- Drives a delivery robot's steering gear from its gearmotor.
- Datum: the lower end of the motor's vertical shaft, 12 mm in diameter. A 4 x 4 x 20 key lies from 1.5 to 21.5 mm up.
- Mating wheel: 80 teeth, module 1.5, 20° pressure angle, 12 mm wide, from 10.5 to 22.5 mm up; shaft centres 75 mm apart.
- Room: 2 mm below the datum; a radius of 19 mm up to 5 mm above it and 30 mm beyond that; the motor's mounting plate is 34 mm up.
- Torque: 7 N m rated, 12.5 N m at worst, both ways, at up to 40 rpm.
- Must not slide along the shaft.
- Runs in grease.
- 30 a year.

Centres of 75 mm and an 80-tooth wheel leave 20 teeth. At 12.5 N m the teeth push with 12.5 / 0.015 = 833 N, or about 833 / (12 x 1.5 x 0.32) = 145 MPa at the root, which C45 carries without hardening.

The teeth are 15 mm wide, 1.5 mm more than the wheel on each side, so height errors don't shorten the contact. They are cut 0.1 mm thin for backlash.

A plain hub below them, 26 mm across and 9 mm long, gives an M5 set screw a place clear of the teeth; the screw presses on the key and stops the pinion from sliding. The hub is just under the 26.25 mm root diameter, so the hob runs out over it. Its foot is level with the shaft's end.

The blank is turned, its 12 mm bore reamed and its keyway broached right through. Between keyway and tooth root 5.3 mm of steel remains.

The part in CadQuery (millimetres):

```python
"""Pinion. The origin lies on its axis at the lower face of the teeth, 9 mm above the brief's datum; z is up."""

import math
import cadquery as cq

MODULE = 1.5
PINION_TEETH = 20
BACKLASH = 0.1
PINION_W, PINION_HUB, PINION_BORE, PINION_KEY = 15, (26, 9), 12, 4


def polar(r, degrees):
    return r * math.cos(math.radians(degrees)), r * math.sin(math.radians(degrees))


def teeth(count):
    """The outline of a 20 degree involute spur gear with a tooth on +x."""
    pitch, pressure = MODULE * count / 2, math.radians(20)
    base, root, tip = pitch * math.cos(pressure), pitch - 1.25 * MODULE, pitch + MODULE
    involute = lambda r: math.tan(math.acos(min(base / r, 1))) - math.acos(min(base / r, 1))
    half = lambda r: math.degrees((math.pi * MODULE / 2 - BACKLASH) / (2 * pitch) + involute(pitch) - involute(r))
    mid = base + 0.4 * (tip - base)
    gear = cq.Workplane("XY").moveTo(*polar(root, -half(root)))
    for k in range(count):
        middle = 360 * k / count
        if k > 0:
            gear = gear.lineTo(*polar(root, middle - half(root)))
        gear = (
            gear.lineTo(*polar(base, middle - half(base)))
            .threePointArc(polar(mid, middle - half(mid)), polar(tip, middle - half(tip)))
            .lineTo(*polar(tip, middle + half(tip)))
            .threePointArc(polar(mid, middle + half(mid)), polar(base, middle + half(base)))
            .lineTo(*polar(root, middle + half(root)))
        )
    return gear.close()


PINION_KEYWAY = PINION_BORE / 2 + 1.8


def make_pinion():
    hub = cq.Workplane("XY").circle(PINION_HUB[0] / 2).extrude(-PINION_HUB[1])
    keyway = cq.Workplane("XY").box(PINION_KEYWAY, PINION_KEY, 40, centered=(False, True, True))  # DIN 6885 key 4 x 4
    screw_hole = (
        cq.Workplane("YZ", origin=(PINION_KEYWAY - 2, 0, -PINION_HUB[1] / 2))
        .circle(5 / 2)
        .extrude(PINION_HUB[0] - PINION_KEYWAY + 2)
    )
    return (
        teeth(PINION_TEETH)
        .extrude(PINION_W)
        .union(hub)
        .faces(">Z")
        .workplane(origin=(0, 0, PINION_W))
        .cskHole(PINION_BORE, PINION_BORE + 1, 90)
        .cut(keyway)
        .cut(screw_hole)
    )


result = make_pinion()
```
